- Connects the ends of two AAA cells that lie side by side in a toy's battery bay, one plus pole and one minus.
- Datum: the bay's end wall, midway between the cell axes, which are at x ±5.25 mm.
- Cells: up to 10.5 × 44.5 mm, in a bay 50 mm long with sprung contacts at both ends.
- Cells go in and out sideways, from below, across the contact.
- Slot along the wall: 1 mm deep, open below, 19.7 mm wide at the contact's upper edge. A rib 1.3 mm wide at x = 0 stops the contact 4.4 mm above the axes. Other live contacts start at 5.25 mm.
- A window 3 mm wide goes through the 1.6 mm wall at x = 0. Its sill is 0.5 mm below the axes, and it is open at the top.
- About 2 N on each cell; 1.5 A at most.
- The contact must stay put when cells are pulled out.
- 100,000 a year.

One stamping does the whole job: plate, two springs and its own fastening, all from 0.2 mm stainless spring strip, nickel plated for the contact surface. The plate is 19.5 × 9.65 mm and slides up the slot to the rib, clear of the contacts above.

A tongue for each cell is cut from the plate and raised 40 degrees; in use the cell presses it down to 30, as drawn. It tapers from 4.6 mm at the root to 2.2 mm at the crest, which spreads the bending along the leaf. The free crest stands 0.8 mm further out than in use, and with the give of the plate that deflection makes about 2 N. The tip turns back, so a cell rides over it in both directions.

A 2 mm tag is cut from the middle of the plate. After fitting it is folded through the window and down over the sill, which keeps the contact from coming out with the cells, without a screw or glue.

A bridge 1 mm high closes the upper edge above the tag, so that the rib stops the contact. Without it the folded tag would leave a gap 3 mm wide in that edge, the 1.3 mm rib would pass into it, and a cell going in could push the contact up 0.85 mm against the live contacts above and short-circuit the cells. The tag is short enough to clear the bridge by 0.5 mm when flat; folded, its tip still reaches 0.3 mm below the sill.

CAD program (FreeCAD, mm):

```python
"""Cross contact, drawn as fitted: tongues pressed by the cells, tag folded.

The origin is the brief's datum, level with the cell axes; y points up, and z from the end wall into the bay.
"""

import math
import FreeCAD as App
import Part
from FreeCAD import Vector

CELL_L = 44.3
CELL_PITCH = 10.5
BAY_L = 50
CONTACT_T = 0.2
CONTACT_W = 9
CONTACT_R = 0.8
CROSS_TOP = 4.4
TONGUE_W, TONGUE_ROOT, TONGUE_GAP = (4.6, 2.2), -4.25, 0.5  # wide at the root, narrow at the crest
TONGUE_BEND = 30
TONGUE_RETURN = 85
TONGUE_TIP = 0.8
TAG_FOLD = 120
TAG_L = 1.7
CROSS_TAG_W = 2
CROSS_BRIDGE = 1  # closes the upper edge above the tag, where the bay's rib stops the contact


def polar(length, way, start=(0, 0)):
    return (start[0] + length * math.cos(math.radians(way)), start[1] + length * math.sin(math.radians(way)))


def whole(half):
    """The outline of which the right half is given."""
    return [*half, *((-x, y) for x, y in half[::-1] if x)]


def strip_section(start, way, runs):
    """The side view of bent strip. A run is (length, bend): straight, then so many degrees up or down; start lies on the underside."""

    def line(a, b):
        return Part.makeLine(Vector(0, *a), Vector(0, *b))

    edges = [line(start, polar(CONTACT_T, way + 90, start))]
    for length, bend in runs:
        end = polar(length, way, start)
        if length:
            edges.append(line(start, end))
            edges.append(line(polar(CONTACT_T, way + 90, start), polar(CONTACT_T, way + 90, end)))
        if bend:
            up = math.copysign(90, bend)
            radii = (CONTACT_R + CONTACT_T, CONTACT_R) if bend > 0 else (CONTACT_R, CONTACT_R + CONTACT_T)
            centre = polar(radii[0], way + up, end)
            for r in radii:
                points = [Vector(0, *polar(r, way - up + k * bend / 2, centre)) for k in range(3)]
                edges.append(Part.Arc(*points).toShape())
            end = polar(radii[0], way - up + bend, centre)
        start, way = end, way + bend
    edges.append(line(start, polar(CONTACT_T, way + 90, start)))
    return Part.Face(Part.Wire(Part.sortEdges(edges)[0]))


def bend_length(degrees):
    return math.radians(degrees) * (CONTACT_R + CONTACT_T / 2)


TONGUE_L = ((BAY_L - CELL_L) / 2 + 0.04 - 2 * (CONTACT_R + CONTACT_T) + polar(2 * CONTACT_R + CONTACT_T, TONGUE_BEND)[0]) / polar(1, TONGUE_BEND)[1]  # its crest bears on the cell
TONGUE_FLAT = bend_length(TONGUE_BEND + TONGUE_RETURN) + TONGUE_L + TONGUE_TIP
CROSS_FOLD = CROSS_TOP - CROSS_BRIDGE - TONGUE_GAP - bend_length(TAG_FOLD) - TAG_L
CROSS_CELLS = [(-CELL_PITCH / 2, 0), (CELL_PITCH / 2, 0)]


def tongue():
    """A tapered leaf with its tip turned back, so that a cell rides over it both going in and coming out."""
    shoulder = TONGUE_ROOT + polar(TONGUE_L, TONGUE_BEND)[0] + bend_length(TONGUE_BEND)
    section = strip_section((TONGUE_ROOT, 0), 0, [(0, TONGUE_BEND), (TONGUE_L, -TONGUE_RETURN), (TONGUE_TIP, 0)])
    leaf = section.translated(Vector(-TONGUE_W[0], 0, 0)).extrude(Vector(2 * TONGUE_W[0], 0, 0))
    outline = whole([(TONGUE_W[0] / 2, TONGUE_ROOT), (TONGUE_W[1] / 2, shoulder), (TONGUE_W[1] / 2, CELL_PITCH)])
    points = [Vector(x, y, -5) for x, y in outline]
    taper = Part.Face(Part.makePolygon(points + points[:1])).extrude(Vector(0, 0, 10))
    return leaf.common(taper)


def contact(cells, top=CELL_PITCH / 2):
    """A plate with a sprung tongue for each cell."""
    xs, ys = zip(*cells)
    width, height = 2 * max(xs) + CONTACT_W, 2 * max(ys) + CELL_PITCH / 2 + top
    plate = Part.makeBox(width, height, CONTACT_T, Vector(-width / 2, max(ys) + top - height, 0))
    plate = plate.makeFillet(0.5, [e for e in plate.Edges if abs(e.Length - CONTACT_T) < 1e-6])
    window_w = TONGUE_W[0] + 2 * TONGUE_GAP
    for x, y in cells:
        corner = Vector(x - window_w / 2, y + TONGUE_ROOT, -1)
        plate = plate.cut(Part.makeBox(window_w, TONGUE_FLAT + TONGUE_GAP, 2, corner))
    leaf = tongue()
    return plate.multiFuse([leaf.translated(Vector(x, y, 0)) for x, y in cells]).removeSplitter()


def tag(start, fold, width, length=TAG_L):
    """A strip that rises from the plate and is folded back by so many degrees."""
    section = strip_section((start, 0), 0, [(0, -fold), (length, 0)])
    return section.translated(Vector(-width / 2, 0, 0)).extrude(Vector(width, 0, 0))


window_w = CROSS_TAG_W + 2 * TONGUE_GAP
window = Part.makeBox(window_w, CROSS_TOP - CROSS_BRIDGE - CROSS_FOLD, 2, Vector(-window_w / 2, CROSS_FOLD, -1))

plate = contact(CROSS_CELLS, CROSS_TOP).cut(window)
plate = plate.fuse(tag(CROSS_FOLD, TAG_FOLD, CROSS_TAG_W)).removeSplitter()

result = plate
Part.show(result)
```
